We need the disc that turns a fast orbit into slow, strong rotation: 10,000 a year, two per reducer. Its centre is the datum.

Forty fixed pins, 10 mm in diameter, stand on a 229 mm circle. The disc orbits inside them with a throw of 2.2 mm and must move on by one pin per orbit. Three roller sets, 54 mm outside, drive it at radius 63, 120° apart. Midway between them pass the posts of the output carrier, which turns with the disc: straight flanks, 26 mm apart at 48 mm from the centre and 74 apart at 96, an outer end on radius 96, and corners rounded to 10 mm. Keep 45 mm clear in the middle while it orbits.

The two discs run on opposed eccentrics, each in 19 mm of length between hard washers. Each passes 1,550 N m, 7,000 in a crash, and the mesh may add no more than 0.8 minutes of arc. Our own grinders do flat and round faces only.

One pin per orbit with forty pins means 39 lobes. The outline is a shortened epicycloid offset by the pin radius, swollen 0.02 mm to close the flanks and drawn in 0.035 mm to leave room at tips and valleys.

The lobes stand a quarter pitch off the three bores. Turned over, the same disc then fits the opposed eccentric, so one design serves both places.

Windows clear the posts by 3.2 mm, the throw plus 1 mm, and leave an 8 mm rim under the lobe valleys. Thickness is 18.8 mm, 0.1 mm free at each face.

Rolling contact at this load wants a hard skin on a tough core: 16MnCr5, forged, milled and carburised, with faces and bores ground here. Hardening can move the lobes by more than the mesh allows, so they must be profile-ground afterwards by an outside firm. A disc with lobes only milled to size is not fit for service. That is how our shop makes them now: it must leave stock on the lobes for that firm to grind, and discs already milled to size must not be fitted.

The model, in CadQuery:

```python
"""Cycloid disc. The lobes stand a quarter pitch off the bores, so the second disc is the first one turned over."""

from math import atan2, cos, degrees, hypot, pi, radians, sin, sqrt
import cadquery as cq

BREAK = 0.4
END_PLAY = 0.1                  # at each face of discs and roller sets
PINS, PIN_D, PIN_CIRCLE = 40, 10, 229
LOBES = PINS - 1
THROW = 2.2
LOBE_SWELL, LOBE_SHRINK = 0.02, 0.035       # equidistant and radial correction: close flanks, and room for heat at tips and valleys
LOBE_KNOTS = (0.035, 0.075, 0.13, 0.29, 0.42)       # where the arcs of a lobe meet, as parts of its pitch
DISC_PITCH = 19
DISC_W = DISC_PITCH - 2 * END_PLAY
DISC_BORE = 54
WINDOW_GAP = THROW + 1
CRANKS, CRANK_R = 3, 63
CRANK_ANGLES = [k * 360 / CRANKS for k in range(CRANKS)]
POST_ANGLES = [a + 180 / CRANKS for a in CRANK_ANGLES]
CENTRE_D = 53
POST_INNER, POST_OUTER, POST_HALF_INNER, POST_HALF_OUTER = 48, 96, 13, 37
POST_CORNER = 10


def polar(r, angle):
    return r * cos(radians(angle)), r * sin(radians(angle))


def turned(point, angle):
    return polar(hypot(*point), degrees(atan2(point[1], point[0])) + angle)


CRANK_SPOTS = [polar(CRANK_R, a) for a in CRANK_ANGLES]


def post(length, grow=0.0):
    """One carrier post about +x, or with grow its window in a disc."""
    inner, outer = POST_INNER - grow, POST_OUTER + grow
    slope = (POST_HALF_OUTER - POST_HALF_INNER) / (POST_OUTER - POST_INNER)
    rise = POST_HALF_INNER - slope * POST_INNER + grow * hypot(1, slope)        # the flank is y = slope * x + rise
    x = (sqrt((1 + slope**2) * outer**2 - rise**2) - slope * rise) / (1 + slope**2)     # where it meets the outer arc
    return (
        cq.Workplane("XY")
        .moveTo(inner, -slope * inner - rise)
        .lineTo(x, -slope * x - rise)
        .threePointArc((outer, 0), (x, slope * x + rise))
        .lineTo(inner, slope * inner + rise)
        .close()
        .extrude(length)
        .edges("|Z")
        .fillet(POST_CORNER + grow)
    )


def lobe_point(t):
    """The disc's outline, a shortened epicycloid offset by the pin's radius; t counts lobes from the valley on +x."""
    a, circle, pin = 2 * pi * t / LOBES, PIN_CIRCLE / 2 - LOBE_SHRINK, PIN_D / 2 - LOBE_SWELL
    nx, ny = circle * cos(a) - THROW * PINS * cos(PINS * a), circle * sin(a) - THROW * PINS * sin(PINS * a)
    return (circle * cos(a) - THROW * cos(PINS * a) - pin * nx / hypot(nx, ny),
            circle * sin(a) - THROW * sin(PINS * a) - pin * ny / hypot(nx, ny))


def lobe_arcs():
    """Start, middle and end of each arc of one lobe, which stands a quarter pitch off +x."""
    knots = [-LOBE_KNOTS[0], *LOBE_KNOTS, *(1 - t for t in LOBE_KNOTS[::-1])]
    return [[turned(lobe_point(t), -90 / LOBES) for t in (a, (a + b) / 2, b)] for a, b in zip(knots, knots[1:])]


def wheel_outline(count, arcs):
    """The arcs of one tooth or lobe, patterned round the axis."""
    tooth = [cq.Edge.makeThreePointArc(*(cq.Vector(*p) for p in arc)) for arc in arcs]
    return cq.Wire.assembleEdges(
        [edge.rotate(cq.Vector(0, 0, 0), cq.Vector(0, 0, 1), k * 360 / count) for k in range(count) for edge in tooth]
    )


window = post(DISC_W, WINDOW_GAP)
lobes = wheel_outline(LOBES, lobe_arcs())
disc = (
    cq.Workplane("XY")
    .add(lobes)         # to be profile-ground after hardening; the shop has no such grinder and mills them to size
    .toPending()
    .extrude(DISC_W)
    .faces(">Z")
    .workplane(origin=(0, 0, DISC_W))
    .hole(CENTRE_D)
    .pushPoints(CRANK_SPOTS)
    .hole(DISC_BORE)
)
# both mouths of each bore; the arcs of the lobes are far shorter
disc = disc.edges("%CIRCLE").filter(lambda e: e.Length() > CENTRE_D).chamfer(BREAK)
for angle in POST_ANGLES:
    disc = disc.cut(window.rotate((0, 0, 0), (0, 0, 1), angle))

result = disc
```
